A fixed mark that shows a robot arm's zero angle at the shoulder.

- Use: at zero, a 5 mm gauge pin laid in the mark enters a 5 mm hole in the arm. The hole lies 156.5 mm straight above the shoulder axis.
- Mounting: a vertical milled lug, 24 mm wide, its top 149 mm above the axis. It has M5 threads 120 and 135 mm above the axis. At 127.5 mm, 7.5 mm to either side, are a round and a diamond pin of 4 mm.
- The arm's surface is 110 mm behind the lug's milled face.
- A stop dog on the arm sweeps past, up to 151 mm from the axis, and mustn't touch.
- No load but knocks and the technician's hand.
- It may be removed and must return to the same place.
- One per robot, 300 a year.

The mark must bridge about 100 mm from the lug to the arm and survive a knock. A strip of 5 mm S235, 26 mm wide, laser cut and bent once, does it.

The short leg, 47 mm, lies on the lug's milled face. Two M5 screws hold it, and two reamed 4 mm holes set it, so it goes back where it was.

The long leg passes over the lug toward the arm and ends 8 mm short of it. Its thickness spans 154 to 159 mm above the axis. That leaves 3 mm over the sweeping dog and puts the middle of the sheet level with the hole at 156.5 mm. The inner bend radius of 5 mm just clears the lug's top edge.

An open notch in the tip, 5 mm wide and 8 long, guides the gauge pin. Being open, it also shows by eye how far off the arm is.

The part in build123d (millimetres):

```python
"""Zero pointer.

The origin is the outer corner of the bend, at mid-width: x runs down the short leg, and z along the long leg toward the arm.
x = 0 lies 159 mm above the shoulder axis, and z = 5 is the lug's milled face.
"""

import math
from typing import NamedTuple
from build123d import *

SHOULDER = (140, 410)  # axis 2: forward of axis 1, above the mounting face
PITCH = {2: 0.4, 3: 0.5, 4: 0.7, 5: 0.8, 6: 1, 8: 1.25, 10: 1.5, 12: 1.75, 14: 1, 16: 2, 20: 1.5, 25: 1.5, 32: 1.5}  # 14 and 20 to 32: the fine threads of fittings
TAP_DRILL = {3: 2.5, 4: 3.3, 5: 4.2, 6: 5, 8: 6.8, 10: 8.5, 12: 10.2, 14: 13, 16: 14, 20: 18.5, 25: 23.5}
CLEARANCE = {3: 3.4, 4: 4.5, 5: 5.5, 6: 6.6, 8: 9, 10: 11, 12: 13.5, 16: 18}
COUNTERBORE = {3: 6, 4: 8, 5: 10, 6: 11, 8: 15, 10: 18}
POINT = 140
LEAD_IN = 0.5  # chamfer at every seat and spigot
STOCK = 3  # machining stock on castings
DRAFT = 1.2  # walls lean this much from the parting
PRESS = 0.02  # seats of dowels and bearing rings are this much under size
DIAMOND_SEAT = (1.5, 1.2)
WAYS = {"+X": (1, 0, 0), "-X": (-1, 0, 0), "+Y": (0, 1, 0), "-Y": (0, -1, 0), "+Z": (0, 0, 1), "-Z": (0, 0, -1)}
FLIP = Rot(180, 0, 0)


def facing(out, level, u=0, v=0):
    """A place on the face at that level, with z along out. u and v are the two other axes, in the order x, y, z."""
    origin = {"X": (level, u, v), "Y": (u, level, v), "Z": (u, v, level)}[out[1]]
    return Location(Plane(origin, (0, 1, 0) if out[1] == "X" else (1, 0, 0), WAYS[out]))


def on(out, level, places):
    return [facing(out, level, *place) for place in places]


def slope(length, angle=DRAFT):
    return length * math.tan(math.radians(angle))


class Holes(NamedTuple):
    """Like holes. seats: their mouths. core: depth of the drilled hole under a blind thread or a reamed length. sunk: a counterbore (d, depth)."""

    seats: list
    kind: str
    d: float
    depth: float
    core: float = 0
    sunk: tuple = ()
    point: float = POINT

    @property
    def drill(self):
        return TAP_DRILL[self.d] if self.kind == "tap" else round(self.d - 0.2, 1) if self.kind == "ream" else self.d

    def profile(self):
        r, core = self.d / 2, self.drill / 2
        mouth = [(self.sunk[0] / 2, 0), (self.sunk[0] / 2, -self.sunk[1]), (r, -self.sunk[1])] if self.sunk else [(r, 0)]
        foot = [(core, -self.depth), (core, -self.core), (0, -self.core - slope(core, 90 - self.point / 2))] if self.core else [(0, -self.depth)]
        return list(dict.fromkeys([(0, 0), *mouth, (r, -self.depth), *foot]))


def tapped(seats, m, depth, blind=True):
    return Holes(seats, "tap", m, depth, depth + 2 * PITCH[m] if blind else 0)


class Bolts(NamedTuple):
    """A set of screws. seats: under the heads. grip: from there to the tapped piece. through: that piece's thickness, if it is tapped through."""

    seats: list
    m: int
    length: float
    grip: float
    sunk: float = 0
    through: float = 0
    head: str = "ISO4762"

    def within(self, place):
        return self._replace(seats=[place.inverse() * seat for seat in self.seats])

    def lowered(self, by):
        return [seat * Pos(0, 0, -by) for seat in self.seats]

    @property
    def clearance(self):
        return Holes(self.lowered(-self.sunk), "drill", CLEARANCE[self.m], self.sunk + self.grip, sunk=(COUNTERBORE[self.m], self.sunk) if self.sunk else ())

    @property
    def thread(self):
        depth = self.through or math.ceil(self.length - self.grip + 1.5 * PITCH[self.m])
        return tapped(self.lowered(self.grip), self.m, depth, not self.through)

    @property
    def places(self):
        return [(seat.position.X, seat.position.Y) for seat in self.seats]


class Pins(NamedTuple):
    """Dowels that clock a joint. seats: in the face of the piece that they are pressed into, by half their length; the other piece slides on.
    relief: a diamond pin's head is relieved along this angle."""

    seats: list
    d: float
    length: float
    relief: float | None = None

    def within(self, place):
        return self._replace(seats=[place.inverse() * seat for seat in self.seats])

    def holes(self, seats, d, through):
        return Holes(seats, "ream", d, through) if through else Holes(seats, "ream", d, self.length / 2 + 1, self.length / 2 + 2.5)

    def tight(self, through=0):
        return self.holes(self.seats, self.d - PRESS, through)._replace(sunk=() if self.relief is None else (self.d + DIAMOND_SEAT[0], DIAMOND_SEAT[1]))

    def sliding(self, through=0):
        return self.holes([seat * FLIP for seat in self.seats], self.d, through)


NOTCH_W = 5
POINTER_W, POINTER_T, POINTER_LEG, POINTER_REACH, POINTER_TOP = 26, 5, 47, 107, 569
POINTER_AT = Location(Plane((SHOULDER[0], POINTER_T, POINTER_TOP), (0, 0, -1), (0, -1, 0)))
POINTER_BOLTS = Bolts(on("+Y", POINTER_T, [(SHOULDER[0], 530), (SHOULDER[0], 545)]), 5, 14, POINTER_T)
POINTER_PLACES = [(SHOULDER[0] + x, 537.5) for x in (-7.5, 7.5)]  # a round dowel and a diamond pin
POINTER_PINS = Pins(on("+Y", 0, POINTER_PLACES), 4, 10)


def turned(profile):
    """The solid that a profile of (r, z) sweeps about z."""
    return Solid.revolve(Face(Wire.make_polygon([(r, 0, z) for r, z in profile])), 360, Axis.Z)


def half_section(profile, *fillets):
    """A profile of (r, z) as a sketch to revolve about z; fillets: (index of the corner, radius)."""
    with BuildSketch(Plane.XZ) as sketch:
        Polygon(*profile, align=None)
        for index, radius in fillets:
            fillet(sketch.vertices().sort_by_distance(profile[index])[0], radius)
    return sketch.sketch


def core(bore, count):
    """The core for the first steps of a bore, with round edges and draft on its print."""
    steps = bore.cored(count)
    profile = [(0, steps[0][1]), (steps[0][0] / 2 - slope(steps[0][1], 2), steps[0][1]), (steps[0][0] / 2, STOCK)]
    for (d, _, end), (next_d, _, _) in zip(steps, [*steps[1:], (0, 0, 0)]):
        profile += [(d / 2, end), (next_d / 2, end)]
    with BuildPart() as part:
        revolve(half_section(profile, *[(k, STOCK) for k in range(3, len(profile), 2)]), Axis.Z)
    return bore.at * part.solid()


def block(x0, x1, y0, y1, z0, z1):
    return Solid.make_box(x1 - x0, y1 - y0, z1 - z0, Plane((x0, y0, z0)))


def cut(*features):
    """Takes holes, bores and grooves out of the piece that is being built."""
    tools = [place * tool for feature in features for tool in [turned(feature.profile())] for place in getattr(feature, "seats", None) or [feature.at]]
    add(tools, mode=Mode.SUBTRACT)


def mouth(d, z, way, size=LEAD_IN):
    """The two points of a lead-in at a bore's end z; way, 1 or -1, points into the bore."""
    return [(d / 2 + size, z), (d / 2, z + way * size)]


def bent(points, thickness, radius, width):
    """A strip whose outer face runs through points (x, z), turning left at each; it lies about y = 0."""
    ways = [(Vector(*b) - Vector(*a)).normalized() for a, b in zip(points, points[1:])]
    lefts = [Vector(-way.Y, way.X) * thickness for way in ways]
    shifts = [lefts[0], *[a + b for a, b in zip(lefts, lefts[1:])], lefts[-1]]
    inner = [tuple(Vector(*point) + shift)[:2] for point, shift in zip(points, shifts)]
    count = len(points)
    fillets = [(k, radius + thickness) for k in range(1, count - 1)] + [(count + k, radius) for k in range(1, count - 1)]
    with BuildPart() as strip:
        extrude(half_section([*points, *inner[::-1]], *fillets), width / 2, both=True)
    return strip.solid()


POINTER_NOTCH = (NOTCH_W, 8)  # at axis 2's zero a pin that lies in it enters the hole in the arm
POINTER_PIN_HOLES = POINTER_PINS.within(POINTER_AT).sliding(POINTER_T)

with BuildPart() as pointer:
    add(bent([(0, POINTER_REACH), (0, 0), (POINTER_LEG, 0)], POINTER_T, POINTER_T, POINTER_W))
    add(block(-1, POINTER_T + 1, -POINTER_NOTCH[0] / 2, POINTER_NOTCH[0] / 2, POINTER_REACH - POINTER_NOTCH[1], POINTER_REACH), mode=Mode.SUBTRACT)
    cut(POINTER_BOLTS.within(POINTER_AT).clearance, POINTER_PIN_HOLES)

result = pointer.part
```
